The right-hand leg of a router's moving bridge. Datum: the cross screw's axis at the leg's inner face; x outward, y back, z up.
- Screw: 8 mm journal in a floating 608 bearing (22 x 7), with a cap on three M3 screws, 34 mm circle.
- Beam plate, ending at x 0: M6 threads at y -24.5, z ±44; 5 mm pins, 8 long, at z ±32.
- Beam shelves: M4 threads at y ±20, z ±68; the lower one's underside at z -72.
- Foot plate, top at z -270, y -102 to -22: M6 screws at x 7.5, y -92, -62 and -32; 5 mm pins at y -77 and -47.
- Stop pad: M6 stud, 7 long, at y 16, z 42; takes 1,700 N.
- Limit switch, 30 x 18 x 10, sensing at y 19, z -42, face 1 mm proud, on two M3 screws at y 7, z -36 and -48; its lead turns forward.

Sideways cutting force: 50 N at the beam. Painted, 40 a year.

The foot lies forward of the beam, so the leg is a cranked plate. It is milled from 15 mm 6061, which puts the bearing seat, pin holes and outline in one piece. Its sole is tapped and reamed separately, in a jig.

Sideways bending sets the thickness. Over the 198 mm between foot and beam, with both ends held, 50 N moves a 65 x 15 mm section 50 x 198³ / (12 x 69,000 x 18,280) = 0.026 mm. A 10 mm plate would move 0.09 mm.

The bearing seat is 7.5 mm deep for a 7 mm bearing, which leaves the screw room to grow. A 15 mm hole goes on through. The switch sits in a pocket 9 mm deep, and the pocket is 46 mm long so that the lead can turn in it. Beam and shelf screws, counterbored from outside, surround the stop pad and take its load. The bends of the outline have 12 mm radii.

CAD program (CadQuery, mm):

```python
"""Right upright."""

import math
import cadquery as cq

BOTH = (-1, 1)
PITCH = {3: 0.5, 4: 0.7, 5: 0.8, 6: 1, 8: 1.25}  # ISO 261 coarse
TAP_DRILL = {3: 2.5, 4: 3.3, 5: 4.2, 6: 5, 8: 6.8}
CLEARANCE = {3: 3.4, 4: 4.5, 5: 5.5, 6: 6.6, 8: 9}  # ISO 273 medium
COUNTERBORE = {3: 6, 4: 8, 5: 9.5, 6: 11, 8: 14}
LEAD_IN, POCKET_LEAD_IN = 0.5, 0.3  # chamfers: on every seat, spigot and dowel hole, and on a pocket that takes a piece
DOWEL_D, DOWEL_L = 5, 16  # ISO 2338
PLATE_T = 15  # end plates, uprights, cross plate, beam, and the head's top and bottom
END_Z, END_H = 15, 70
BED_Z = END_Z + END_H
BEARING_D = 22
BEARING_W = 7
FLOAT_BORE = 15
FLOAT_PCD = 34
FLOAT_PLAY = 0.5
FLOAT_SCREWS = [(FLOAT_PCD / 2 * math.cos(math.radians(a)), FLOAT_PCD / 2 * math.sin(math.radians(a))) for a in (30, 150, 270)]
BRACKET_BASE = 32.5
SHIM_T = 0.5  # under each nut bracket; it is picked from 0.2 to 0.8 at assembly, to bring the nut in line with its screw
SWITCH_T = 10
SWITCH_SPOT = 9
SWITCH_SCREWS = [(-6, 12), (6, 12)]
SWITCH_GAP = 3  # left when the axis meets its buffer
BUFFER_H = 4
BUFFER_STUD = 7
Y_SCREW_Z = BED_Z - 14
CROSS_Y, CROSS_W, CROSS_TOP = 630, 80, Y_SCREW_Z - BRACKET_BASE - SHIM_T
BEAM_Y, BEAM_Z, BEAM_H, BEAM_GAP, BEAM_DEPTH = 660, 308, 108, 10, 64
X_SCREW_Y = BEAM_Y + BEAM_DEPTH / 2
SHELF_T = 8
COVER_T = 1.5
SHELF_Z = BEAM_H / 2 + BEAM_GAP + SHELF_T / 2
UPRIGHT_TOP, UPRIGHT_REAR, SHOULDER_Z, HEEL_Z, SHOULDER_R = 383, BEAM_Y + BEAM_DEPTH + COVER_T, (104, 130), (55, 110), 12
UPRIGHT_SCREW_Y, UPRIGHT_DOWEL_Y = (-30, 0, 30), (-15, 15)
BEAM_SCREW_Z = 44
BEAM_DOWEL_Z = 32
SHELF_SCREW_Y = 20
X_SWITCH_AT, X_SWITCH_SUNK, X_SWITCH_POCKET = (19, -42), SWITCH_T + SWITCH_GAP - BUFFER_H, (46, 19)  # from the X screw
X_BUFFER_AT = (16, 42)


def tapped(part, size, depth, at):
    """Blind tapped holes along the workplane's normal, each with its deeper tap drill."""
    return (
        part.pushPoints(at).circle(size / 2).cutBlind(depth)
        .pushPoints(at).circle(TAP_DRILL[size] / 2).cutBlind(depth + 2 * PITCH[size])
    )


def dowelled(part, at, depth):
    """Reamed dowel holes along the workplane's normal, each with its deeper drill."""
    return (
        part.pushPoints(at).circle(DOWEL_D / 2).cutBlind(depth)
        .pushPoints(at).circle((DOWEL_D - 0.2) / 2).cutBlind(depth + 0.6)
    )


def lead_in(part, face, d):
    """Chamfers the mouths of the holes of one diameter in a face."""
    return part.faces(face).edges("%CIRCLE").filter(lambda e: abs(e.radius() - d / 2) < 0.01).chamfer(LEAD_IN)


# outline, seen from the right, about the X screw
toe, heel = CROSS_Y - CROSS_W / 2, CROSS_Y + CROSS_W / 2
corners = [(toe, CROSS_TOP), (heel, CROSS_TOP), (heel, HEEL_Z[0]), (UPRIGHT_REAR, HEEL_Z[1]), (UPRIGHT_REAR, UPRIGHT_TOP), (BEAM_Y, UPRIGHT_TOP),
           (BEAM_Y, SHOULDER_Z[1]), (toe, SHOULDER_Z[0])]
plate = (
    cq.Workplane("YZ")
    .polyline([(y - X_SCREW_Y, z - BEAM_Z) for y, z in corners]).close()
    .extrude(PLATE_T)
)
plate = plate.edges("|X").filter(lambda e: HEEL_Z[0] - 1 < e.Center().z + BEAM_Z < SHOULDER_Z[1] + 1).fillet(SHOULDER_R)
plate = plate.faces(">Z").edges("|X").fillet(2)

# pocket for an X limit switch and the turn of its lead
pocket_y, pocket_z = X_SWITCH_AT[0] + SWITCH_SPOT + 0.5 - X_SWITCH_POCKET[0] / 2, X_SWITCH_AT[1]
pocket = (
    cq.Workplane("YZ", origin=(0, pocket_y, pocket_z))
    .rect(*X_SWITCH_POCKET)
    .extrude(X_SWITCH_SUNK)
    .edges("|X").fillet(3.5)
)
reach_y, reach_z = X_SWITCH_POCKET[0] / 2 + 1, X_SWITCH_POCKET[1] / 2 + 1
plate = (
    plate.cut(pocket)
    .faces("<X")
    .edges(cq.selectors.BoxSelector((-1, pocket_y - reach_y, pocket_z - reach_z), (1, pocket_y + reach_y, pocket_z + reach_z)))
    .chamfer(POCKET_LEAD_IN)
)

# holes from the inner face, at x = 0
beam = BEAM_Y + PLATE_T / 2 - X_SCREW_Y
plate = (
    plate.copyWorkplane(cq.Workplane("YZ"))
    # end hole
    .pushPoints([(0, 0)]).circle(FLOAT_BORE / 2).cutBlind(PLATE_T)
    # bearing seat
    .pushPoints([(0, 0)]).circle(BEARING_D / 2).cutBlind(BEARING_W + FLOAT_PLAY)  # 608
    # cap screws
    .pushPoints([(-y, x) for x, y in FLOAT_SCREWS]).circle(3 / 2).cutBlind(PLATE_T)
    # switch screws
    .pushPoints([(X_SWITCH_AT[0] - y, X_SWITCH_AT[1] + x) for x, y in SWITCH_SCREWS]).circle(3 / 2).cutBlind(PLATE_T)
)
plate = tapped(plate, 6, BUFFER_STUD + 2, [X_BUFFER_AT])
plate = dowelled(plate, [(beam, k * BEAM_DOWEL_Z) for k in BOTH], DOWEL_L / 2 + 1)
plate = lead_in(plate, "<X", BEARING_D)
plate = lead_in(plate, "<X", DOWEL_D)

# beam screws and shelf screws, from the outer face
plate = (
    plate.copyWorkplane(cq.Workplane("YZ", origin=(PLATE_T, 0, 0)))
    .pushPoints([(beam, k * BEAM_SCREW_Z) for k in BOTH])
    .cboreHole(CLEARANCE[6], COUNTERBORE[6], 6.5)
    .pushPoints([(a * SHELF_SCREW_Y, b * SHELF_Z) for a in BOTH for b in BOTH])
    .cboreHole(CLEARANCE[4], COUNTERBORE[4], 7)
)

# sole screws and sole dowels
plate = plate.copyWorkplane(cq.Workplane("XY", origin=(PLATE_T / 2, CROSS_Y - X_SCREW_Y, CROSS_TOP - BEAM_Z)))
plate = tapped(plate, 6, 18.5, [(0, y) for y in UPRIGHT_SCREW_Y])
plate = dowelled(plate, [(0, y) for y in UPRIGHT_DOWEL_Y], DOWEL_L / 2 + 1)
plate = lead_in(plate, "<Z", DOWEL_D)

result = plate
```
